Cables rise through the middle of a robot's turning joint inside a tube that stands still while geared parts turn round it. The tube also keeps the joint's grease away from the cables. Heights count from the deck's underside, to which the tube is fixed from below.
- Deck: 60 mm bore; four M5 threads on a 76 mm circle, at 45° to the axes; a 65.4 mm step for an O-ring round the tube.
- Turning sleeve: 63 mm bore, from 49 to 120 mm up.
- Lip seal for a 60 mm shaft, from 123 to 131 mm up, turning at up to 169°/s. It is in place before the tube comes up, and its lip faces down, to the grease.
- Housing bore above the seal: 64 mm, ending 141 mm up.
- A plastic liner of 54.1 mm outside is pressed in from above.
- Load: only the drag of the cables.
- Quantity: 2,000 a year.

The seal and the liner leave a wall of 3 mm. In C45 that is stiff enough to stand on its flange alone, and it gives the lip a steel track. The lip slides at only 0.09 m/s (30 mm × 2.95 rad/s), so the steel can stay soft. But its track must be free of turning marks, which form a thread and would carry grease past the lip. I turn the piece from thick tube, grind the outside from 120 mm up to the top chamfer, without feed and to Ra 0.2 to 0.8 µm, drill the flange and blacken it.

The outside is 59.96 mm, which slides into the deck's bore and stays 1.5 mm clear of the turning sleeve. The top ends 138 mm up, 7 mm past the seal. Its 1 mm chamfer leaves an end 58 mm across, which is too blunt to meet the lip from below: that takes about 56 mm and a slope of 15 to 30°. With the bore's own chamfer, such an end would be a knife edge. So a smooth plastic cone, as wide at its foot as the tube and hollowed there to cover the chamfer, is plugged into the bore for fitting. A flat foot would leave a groove over the chamfer, in which the lip could catch. The cone leads the lip on, and comes out at the top before the liner goes in.

The flange is 90 mm across and 5 mm thick. That covers the O-ring's step, leaves 2.5 mm of land between step and screw holes, and gives the M5 heads a full seat.

The part in build123d (millimetres):

```python
"""Cable tube, upright: z = 0 is the floor under the robot, and the deck's underside lies at z = 66."""

import math
from collections import namedtuple
from build123d import *

LEAD_IN = 0.5
PLAY = 0.04  # taken off a spigot that is located in a bore
PITCH = {3: 0.5, 4: 0.7, 5: 0.8, 6: 1, 8: 1.25, 10: 1.5, 12: 1.75, 16: 2}  # ISO 261 coarse
CLEAR = {3: 3.4, 4: 4.5, 5: 5.5, 6: 6.6, 8: 9, 10: 11, 16: 18}  # ISO 273 medium, but 0.5 more for M16
WAYS = {"+X": (1, 0, 0), "-X": (-1, 0, 0), "+Y": (0, 1, 0), "-Y": (0, -1, 0), "+Z": (0, 0, 1), "-Z": (0, 0, -1)}
ADD = Mode.ADD
CUT = Mode.SUBTRACT


def facing(at, way):
    """The plane through a point that looks along a way."""
    return Plane(origin=at, x_dir=(0, 1, 0) if way[1] == "X" else (1, 0, 0), z_dir=WAYS[way])


def across(axis, at):
    """A sketch plane square to an axis: it shows y and z, x and z, or x and y."""
    return {"X": Plane.YZ.offset(at), "Y": Plane.XZ.offset(-at), "Z": Plane.XY.offset(at)}[axis]


def spots(axis, at, points):
    return [tuple(across(axis, at).from_local_coords(p)) for p in points]


def polar(r, angle, u=0, v=0):
    return u + r * math.cos(math.radians(angle)), v + r * math.sin(math.radians(angle))


def circle_of(d, count, start=0, u=0, v=0):
    return [polar(d / 2, start + 360 * k / count, u, v) for k in range(count)]


def box(u0, u1, v0, v1, r=0):
    """The corner circles of a rounded rectangle."""
    return [(u0 + r, v0 + r, r), (u1 - r, v0 + r, r), (u1 - r, v1 - r, r), (u0 + r, v1 - r, r)]


def bearings(circles):
    """For each circle of an outline, the angle at which the tangent to the next one leaves it."""
    return [math.degrees(math.atan2(b[1] - a[1], b[0] - a[0]) - math.acos((a[2] - b[2]) / math.dist(a[:2], b[:2]))) for a, b in zip(circles, circles[1:] + circles[:1])]


def outline(plane, circles, inset=0):
    """A sketch of arcs and tangents, counter-clockwise round circles (u, v, radius); a negative radius is a hollow."""
    circles = [(u, v, r - inset) for u, v, r in circles]
    angles = bearings(circles)
    with BuildSketch(plane, mode=Mode.PRIVATE) as sketch:
        with BuildLine():
            for k, (u, v, r) in enumerate(circles):
                nu, nv, nr = circles[(k + 1) % len(circles)]
                turn = (angles[k] - angles[k - 1]) % 360 - 360 * (r < 0)
                if abs(r) > 1e-6:
                    ThreePointArc(polar(r, angles[k - 1], u, v), polar(r, angles[k - 1] + turn / 2, u, v), polar(r, angles[k], u, v))
                Line(polar(r, angles[k], u, v), polar(nr, angles[k], nu, nv))
        make_face()
    return sketch.sketch


def prism(axis, start, end, circles, mode=ADD, inset=0, taper=0):
    way = Vector(WAYS["+" + axis]) * math.copysign(1, end - start)
    return extrude(outline(across(axis, start), circles, inset), abs(end - start), dir=way, taper=taper, mode=mode)


def spun(profile, plane=Plane.XY, mode=ADD):
    """Revolves (radius, height) points about a plane's normal."""
    with BuildSketch(Plane(plane.origin, plane.x_dir, -plane.y_dir), mode=Mode.PRIVATE) as sketch:
        with BuildLine():
            Polyline(*profile, close=True)
        make_face()
    return revolve(sketch.sketch.faces(), Axis(plane.origin, plane.z_dir), mode=mode)


Round = namedtuple("Round", "z0 outside bore edge", defaults=((), LEAD_IN))


def contour(z0, steps, edge, side):
    """(radius, z) along an outside (side 1) or a bore (side -1), with its sharp edges chamfered."""
    points, z = [], z0
    for k, (d, end) in enumerate(steps):
        rises = [side * (d - steps[j][0]) / 2 if 0 <= j < len(steps) else 9 for j in (k - 1, k + 1)]
        a, b = (edge if rise > 1.5 * edge and d else 0 for rise in rises)
        points += [(d / 2 - side * a, z), (d / 2, z + a), (d / 2, end - b), (d / 2 - side * b, end)]
        z = end
    return list(dict.fromkeys(points))


def turned(shape, plane=Plane.XY, mode=ADD):
    bore = shape.bore or [(0, shape.outside[-1][1])]
    spun(contour(shape.z0, shape.outside, shape.edge, 1) + contour(shape.z0, bore, shape.edge, -1)[::-1], plane, mode)


Cut = namedtuple("Cut", "kind name way at points size depth more")


def drilled(name, way, at, points, d, depth, flat=False, ream=False):
    return Cut("ream" if ream else "flat" if flat else "drill", name, way, at, points, d, depth, {})


def drill_point(d):
    return d / 2 * math.tan(math.radians(20))


def pilot_hole(cut):
    """Diameter and depth of the hole that is drilled before a tap or reamer."""
    if cut.kind == "tap":
        return round(cut.size - PITCH[cut.size] + 0.01, 1), cut.more.get("reach", cut.depth + 2 * PITCH[cut.size])
    return round(cut.size - 0.2, 1), cut.depth + 1


def machine(cuts):
    """Takes machined features out of the piece that is being built."""
    for cut in cuts:
        axis, sign, deep = cut.way[1], int(cut.way[0] + "1"), cut.depth
        if cut.kind in ("face", "pocket"):
            (u, v), (w, h, *r) = cut.points[0], cut.size
            prism(axis, cut.at, cut.at + sign * (deep + 1 if cut.kind == "face" else -deep), box(u - w / 2, u + w / 2, v - h / 2, v + h / 2, *r), CUT)
            continue
        r = cut.size / 2
        if cut.kind == "notch":
            prism(axis, cut.at, cut.at - sign * deep, [(*p, r) for p in cut.points], CUT)
            continue
        profile = [(0, 0), (r, 0), (r, -deep), (0, -deep)]
        if cut.kind == "drill":
            profile[-1] = (0, -deep - drill_point(cut.size))
        elif cut.kind in ("tap", "ream"):
            d, down = pilot_hole(cut)
            profile[-1:] = [(d / 2, -deep), (d / 2, -down), (0, -down - drill_point(d))]
        elif cut.more.get("fit"):
            lead = cut.more["lead"]
            profile[1:2] = [(r, 0), (r, -lead)] * bool(lead) + [(r + LEAD_IN, -lead), (r, -lead - LEAD_IN)]
        tool = spun(profile, mode=Mode.PRIVATE)
        with Locations(*[cut.more.get("turn", Location()) * facing(p, cut.way).location for p in spots(axis, cut.at, cut.points)]):
            add(tool, mode=CUT)


DECK_UNDER = 66
TUBE_D, TUBE_SCREWS = 60, circle_of(76, 4, 45)
CABLE_TUBE = Round(DECK_UNDER - 5, [(90, DECK_UNDER), (TUBE_D - PLAY, 204)], [(54, 204)], 1)
CABLE_TUBE_CUTS = [drilled("screw holes", "-Z", DECK_UNDER - 5, TUBE_SCREWS, CLEAR[5], 6)]

with BuildPart() as tube:
    turned(CABLE_TUBE)
    machine(CABLE_TUBE_CUTS)

result = tube.part
```
